Rear housing for a robot's touchscreen. Datum: centre of the front frame's face, 13 mm above the centre of the visible screen; y up the screen, z outward.

- Display: back at z = −8.5; M3 threads at (±100, −50) and (±100, 56), seats at z = −12.5.
- Front frame: 246.2 × 194.2 mm, sits inside the rim. Takes tapping screws at (±70, 80), seats at z = −12.5. Two keys, 14 wide and 16 deep, fill the lower rim at x = ±102.
- Steel bracket on the inner floor: M4 nuts at (±37.5, −5) and (±37.5, 70). Its 65 mm wide leg and four leads, 3 to 5 mm thick, pass through the back between y = −83 and −29.
- Two boards, 8 mm high, centred at (±80, 3), holes at ±24.5 and ±39 from there. They give off heat.
- Speakers at (±76, −72), facing back.
- Stop button: 16.2 mm hole at (0, 70).

The head weighs 1.2 kg and gets pushed by hand. 1,000 a year.

So many seats and openings in one visible cover call for a moulding. I choose PC-ABS, tougher than plain ABS for a part that people push. Walls are 2.5 mm, with 1.5° draft.

The frame plus a 0.4 mm gap and the wall on each side gives 252 × 200 mm. The depth adds up from the back: 2.5 wall, 5 peg, 8 board, 4 air and 8.5 display make 28 mm.

Six hollow bosses rise to z = −12.5. Their screws go in from behind and sit deep in 7.6 mm wells, out of sight. Eight 5 mm pegs with 1.7 mm pilot holes carry the boards.

The bracket's four holes are 5.7 mm, for steel sleeves, so the M4 screws clamp steel and creep can't loosen the head. The leg and the leads share a 68 × 54 mm opening.

Rows of 2.4 mm slots let out sound at the speakers and heat behind the boards. Notches 14.4 mm wide take the frame's keys.

The model, in CadQuery:

```python
"""Head shell."""

import cadquery as cq

SIDES = (1, -1)  # the screen faces +z with y up it, so +x is the robot's left
CLEAR = {3: 3.4, 4: 4.5, 5: 5.5, 6: 6.6, 8: 9, 10: 10.5}
SLEEVE_HOLE = 5.7


def pair(x, y):
    return [(x, y), (-x, y)]


def four(x, y, cx=0, cy=0):
    return [(cx + i * x, cy + j * y) for j in (-1, 1) for i in SIDES]


HEAD_W = 252
HEAD_H = 200
HEAD_R = 16
HEAD_T, HEAD_WALL, HEAD_EDGE = 28, 2.5, 6
HEAD_FLOOR = HEAD_WALL - HEAD_T
KEY_X, KEY_W, KEY_H = 102, 14, 16  # the bezel's black keys in the lower rim
CUP_Z = -12.5
DISPLAY_SCREWS, BEZEL_SCREWS = four(100, 53, 0, 3), pair(70, 80)
VESA = four(37.5, 37.5, 0, 32.5)  # VESA 75
NECK_W = 65
NECK_OPENING = (-83, -29)
STOP_Y, STOP_HOLE = 70, 16.2  # cut-out of a 16 mm stop button
CARD_AT = pair(80, 3)
CARD_Z = -20.5
CARD_HOLES = four(24.5, 39)
SPEAKERS = pair(76, -72)


def rods(d, z0, z1, places, taper=0):
    """Round pins, bosses or holes from z0 to z1."""
    return (
        cq.Workplane("XY", origin=(0, 0, z0))
        .pushPoints(places)
        .circle(d / 2)
        .extrude(z1 - z0, taper=taper)
    )


def shifted(places, x=0, y=0):
    return [(px + x, py + y) for px, py in places]


def head_form(depth=0):
    outline = (
        cq.Sketch()
        .rect(HEAD_W - 2 * depth, HEAD_H - 2 * depth)
        .vertices()
        .fillet(HEAD_R - depth)
        .reset()
    )
    return (
        cq.Workplane("XY")
        .placeSketch(outline)
        .extrude(depth - HEAD_T, taper=1.5)
        .faces("<Z")
        .edges()
        .fillet(HEAD_EDGE - depth)
    )


def head_wells():
    screws = DISPLAY_SCREWS + BEZEL_SCREWS
    return rods(7.6, -HEAD_T, CUP_Z - HEAD_WALL, screws, taper=1).union(
        rods(CLEAR[3], CUP_Z - HEAD_WALL, CUP_Z, screws)
    )


CARD_SCREWS = [spot for at in CARD_AT for spot in shifted(CARD_HOLES, *at)]

shell = (
    head_form()
    .cut(head_form(HEAD_WALL))
    .union(rods(11.6, HEAD_FLOOR, CUP_Z, DISPLAY_SCREWS + BEZEL_SCREWS, taper=1))
    .union(rods(5, HEAD_FLOOR, CARD_Z, CARD_SCREWS, taper=1))
)

# Fillets where the bosses stand on the floor, inside its rim
floor = shell.faces(cq.selectors.NearestToPointSelector((0, 0, HEAD_FLOOR))).val()
roots = [edge for wire in floor.innerWires() for edge in wire.Edges()]
shell = shell.newObject(roots).fillet(0.7)

shell = shell.cut(head_wells()).cut(rods(1.7, CARD_Z, HEAD_FLOOR - 0.6, CARD_SCREWS))

keys = (
    cq.Workplane("XY")
    .pushPoints(pair(KEY_X, -HEAD_H / 2))
    .rect(KEY_W + 0.4, 14)
    .extrude(-KEY_H - 0.2, taper=1)
)
neck = (
    cq.Workplane("XY", origin=(0, sum(NECK_OPENING) / 2, -HEAD_T))
    .rect(NECK_W + 3, NECK_OPENING[1] - NECK_OPENING[0])
    .extrude(HEAD_WALL)
    .edges("|Z")
    .fillet(1.5)
)
shell = (
    shell.cut(keys)
    .cut(neck)
    .cut(rods(SLEEVE_HOLE, -HEAD_T, HEAD_FLOOR, VESA))
    .cut(rods(STOP_HOLE, -HEAD_T, HEAD_FLOOR, [(0, STOP_Y)]))
)

for places, length in ((SPEAKERS, 14), (CARD_AT, 44)):  # sound slots and vents
    slots = (
        cq.Workplane("XY", origin=(0, 0, -HEAD_T))
        .pushPoints([(x + 6 * k, y) for x, y in places for k in range(-2, 3)])
        .slot2D(length, 2.4, 90)
        .extrude(HEAD_WALL)
    )
    shell = shell.cut(slots)

result = shell
```
